This part closes the output end of a small servo motor, carries its front bearing and bolts it to the machine. Distances run rearward from the mounting face; angles run anticlockwise from horizontal, seen from the rear.

- Machine: 58 mm square face, 40 j6 pilot 2 mm high, four M5 screws on a 63 mm circle at 45° and every 90°.
- Bearing: 28 mm outside, from 8 to 16 mm, 237 N radial. Its outer ring must slide.
- Before the bearing: a wave washer (1.4 mm, 40 N), a 0.5 mm shim and a 28 x 1.2 bore circlip.
- Housing: begins at 7 mm, bore 49.01 mm, M4 threads on a 57 mm circle at 59° and every 90°; a 2.5 mm dowel at radius 27.5 mm, 197°, stands 4 mm proud.
- The potted windings begin at 18.5 mm.
- IP54 at the housing joint.
- 10,000 a year.

The brief asks for one part that ties pilot, bearing and housing to the same axis. At 10,000 a year, die-cast A380 gives the boss and ribs directly, and turning then cuts only the faces and fits that matter.

The bearing seat is 28.02 mm, so the outer ring slides, and runs to 17 mm, just past the bearing and short of the windings. The circlip groove, 29.4 mm across, starts at 4.9 mm, which leaves exactly the room for shim and wave washer.

A 48.97 mm spigot, 6 mm long, centres the shield in the housing. Its groove squeezes a 1.5 mm O-ring cord by a fifth. Between spigot and bearing boss, pockets with eight ribs, 2 mm thick at the tip and 3 mm at the root, keep the casting's walls even.

The M4 heads sink into 7.5 mm counterbores, 4.4 mm deep, so they stay below the mounting face; 2.6 mm of metal stays under them. The dowel hole is 2.6 mm, free on its pin.

The model, in CadQuery:

```python
"""Front shield."""

import math
import cadquery as cq

SQUARE = 58
FLANGE_T = 7
FLANGE_R = 3
MOUNT_CIRCLE = 63  # IEC 72 flange: four holes for M5 on the diagonals
MOUNT_HOLE = 5.5
MOUNT_ANGLE = 45
PILOT_D = 40
PILOT_H = 2
RECESS_D = 35
RECESS_FLOOR = 0.8
RECESS_R = 1.5
SCREW_CIRCLE = 57
SCREW_ANGLE = MOUNT_ANGLE + 14
SCREW_SINK_D = 7.5
SCREW_SINK = 4.4
H7 = 0.01  # middle of an H7 bore, over nominal; the bearing seat takes twice this
SPIGOT_PLAY = 0.03
LEAD_IN = 0.5
BREAK = 0.3
CLEAR = {2: 2.2, 2.5: 2.7, 3: 3.4, 4: 4.5}
GLAND_DEPTH = 1.2  # squeezes the cord by a fifth
GLAND_W = 2
GLAND_AT = 3.2  # middle of the groove from the joint face
STOCK = 0.6  # on faces that are machined
DRAFT = 1
CORE_DRAFT = 3
CAST_R = 0.5
POCKET_R = 1.2
RIB_T = 2
FRONT_BEARING = (12, 28, 8)  # 6001-2RS C3, with FKM seals and polyurea grease for 150 C
FRONT_BEARING_Z = 8
WAVE_H = 1.4  # room for the wave washer, which is 2.5 high when free and pushes the rotor rearward
SHIM = (20, 28, 0.5)  # DIN 988, between circlip and wave washer
SHIM_Z = FRONT_BEARING_Z - WAVE_H - SHIM[2]
CIRCLIP_T = 1.2  # DIN 472, 28 x 1.2
CIRCLIP_GROOVE = (29.4, 1.3)
CIRCLIP_Z = SHIM_Z - CIRCLIP_T
FRONT_BORE = 49  # the housing's bore, nominal
SPIGOT_L = 6
SPIGOT_WALL = 2.7
FRONT_WEB = 4
FRONT_RIBS = 8
FRONT_BOSS = (33.2, 17)  # diameter and end
REAR_CIRCLE = 55
DOWEL_ANGLE = 197
DOWEL_PROUD = (4, 5.5)  # at the housing's front and rear ends; this shield takes the front one
DOWEL_HOLES = (2.48, 2.6)  # tight in the housing, free in the shield


def tan(degrees):
    return math.tan(math.radians(degrees))


def polar(radius, angle):
    return radius * math.cos(math.radians(angle)), radius * math.sin(math.radians(angle))


def turned(points):
    """A half section (radius, z), revolved."""
    return cq.Workplane("XZ").polyline(points).close().revolve(360, (0, 0, 0), (0, 1, 0))


def spigot(d, face, length):
    """Outline of a spigot with its O-ring groove and lead-in, from the joint face outward."""
    r = (d - SPIGOT_PLAY) / 2
    near, far = face + GLAND_AT - GLAND_W / 2, face + GLAND_AT + GLAND_W / 2
    root = d / 2 - GLAND_DEPTH
    return [(r, face), (r, near), (root, near), (root, far), (r, far), (r, face + length - LEAD_IN), (r - LEAD_IN, face + length)]


def pocket_outline(z, r):
    """Outline at z of the pocket between the first two ribs, with corner radius r; the corner centres stay put."""
    near, far = FRONT_BOSS[0] / 2 + POCKET_R, FRONT_BORE / 2 - SPIGOT_WALL - POCKET_R
    side, step = RIB_T / 2 + POCKET_R, 360 / FRONT_RIBS
    a, b = math.degrees(math.asin(side / near)), math.degrees(math.asin(side / far))
    corners = []
    for radius, angle, first, last in (
        (near, a, 180 + a, 270),
        (far, b, 270, 360 + b),
        (far, step - b, step - b, step + 90),
        (near, step - a, step + 90, step + 180 - a),
    ):
        x, y = polar(radius, angle)
        turns = [polar(r, t) for t in (first, (first + last) / 2, last)]
        corners.append([(x + dx, y + dy) for dx, dy in turns])
    c0, c1, c2, c3 = corners
    return (
        cq.Workplane("XY", origin=(0, 0, z))
        .moveTo(*c0[0])
        .threePointArc(c0[1], c0[2])
        .lineTo(*c1[0])
        .threePointArc(c1[1], c1[2])
        .threePointArc(polar(far + r, step / 2), c2[0])
        .threePointArc(c2[1], c2[2])
        .lineTo(*c3[0])
        .threePointArc(c3[1], c3[2])
        .threePointArc(polar(near - r, step / 2), c0[0])
        .close()
        .val()
    )


def pocket_core():
    """Core of one pocket; the sizes hold at the mouth."""
    mouth = FLANGE_T + SPIGOT_L + STOCK
    floor_r = POCKET_R - (mouth - FRONT_WEB) * tan(CORE_DRAFT)
    core = cq.Solid.makeLoft([pocket_outline(FRONT_WEB, floor_r), pocket_outline(mouth, POCKET_R)], True)
    return cq.Workplane(obj=core).faces("<Z").edges().fillet(CAST_R)


def front_seat():
    seat, end = (FRONT_BEARING[1] + 2 * H7) / 2, FRONT_BOSS[1]  # the outer ring slides
    return [(seat + BREAK, RECESS_FLOOR), (seat, RECESS_FLOOR + BREAK), (seat, end - LEAD_IN), (seat + LEAD_IN, end)]


DOWEL_AT = polar(REAR_CIRCLE / 2, DOWEL_ANGLE)

# flange
shield = (
    cq.Workplane("XY")
    .placeSketch(cq.Sketch().rect(SQUARE, SQUARE).vertices().fillet(FLANGE_R))
    .extrude(FLANGE_T, taper=DRAFT)
    .faces("|Z")
    .edges()
    .chamfer(BREAK)
)

# pilot, spigot and bearing boss; the rib ends inside the spigot stay as cast
pilot, boss = PILOT_D / 2, FRONT_BOSS[0] / 2
end, inner = FLANGE_T + SPIGOT_L, FRONT_BORE / 2 - SPIGOT_WALL - 1
shield = shield.union(turned([
    (0, -PILOT_H),
    (pilot - BREAK, -PILOT_H),
    (pilot, -PILOT_H + BREAK),
    (pilot, FLANGE_T),
    *spigot(FRONT_BORE, FLANGE_T, SPIGOT_L),
    (inner, end),
    (inner, end + STOCK),
    (boss, end + STOCK),
    (boss - (FRONT_BOSS[1] - end - STOCK) * tan(CORE_DRAFT), FRONT_BOSS[1]),
    (0, FRONT_BOSS[1]),
]))

# pockets between the ribs
core = pocket_core()
for k in range(FRONT_RIBS):
    shield = shield.cut(core.rotate((0, 0, 0), (0, 0, 1), 360 / FRONT_RIBS * k))

# the recess stays as cast
recess = (
    cq.Workplane("XY", origin=(0, 0, -PILOT_H))
    .circle(RECESS_D / 2)
    .extrude(PILOT_H + RECESS_FLOOR, taper=5)
    .faces(">Z")
    .edges()
    .fillet(RECESS_R)
)
shield = shield.cut(recess)

# bearing seat and circlip groove
shield = shield.cut(turned([(0, RECESS_FLOOR), *front_seat(), (0, FRONT_BOSS[1])]))
shield = shield.cut(
    cq.Workplane("XY", origin=(0, 0, CIRCLIP_Z)).circle(CIRCLIP_GROOVE[0] / 2).extrude(CIRCLIP_GROOVE[1])
)

# mounting and screw holes, from the flange face; angles run the other way seen from the front
front = cq.Workplane(cq.Plane(origin=(0, 0, 0), xDir=(1, 0, 0), normal=(0, 0, -1)))
shield = (
    shield.copyWorkplane(front)
    .polarArray(MOUNT_CIRCLE / 2, -MOUNT_ANGLE, 360, 4)
    .cskHole(MOUNT_HOLE, MOUNT_HOLE + 2 * BREAK, 90)
)
shield = (
    shield.copyWorkplane(front)
    .polarArray(SCREW_CIRCLE / 2, -SCREW_ANGLE, 360, 4)
    .cboreHole(CLEAR[4], SCREW_SINK_D, SCREW_SINK)
)

# dowel hole, from the joint face
shield = (
    shield.copyWorkplane(cq.Workplane("XY", origin=(0, 0, FLANGE_T)))
    .pushPoints([DOWEL_AT])
    .hole(DOWEL_HOLES[1], DOWEL_PROUD[0] + 0.5)
)

result = shield
```
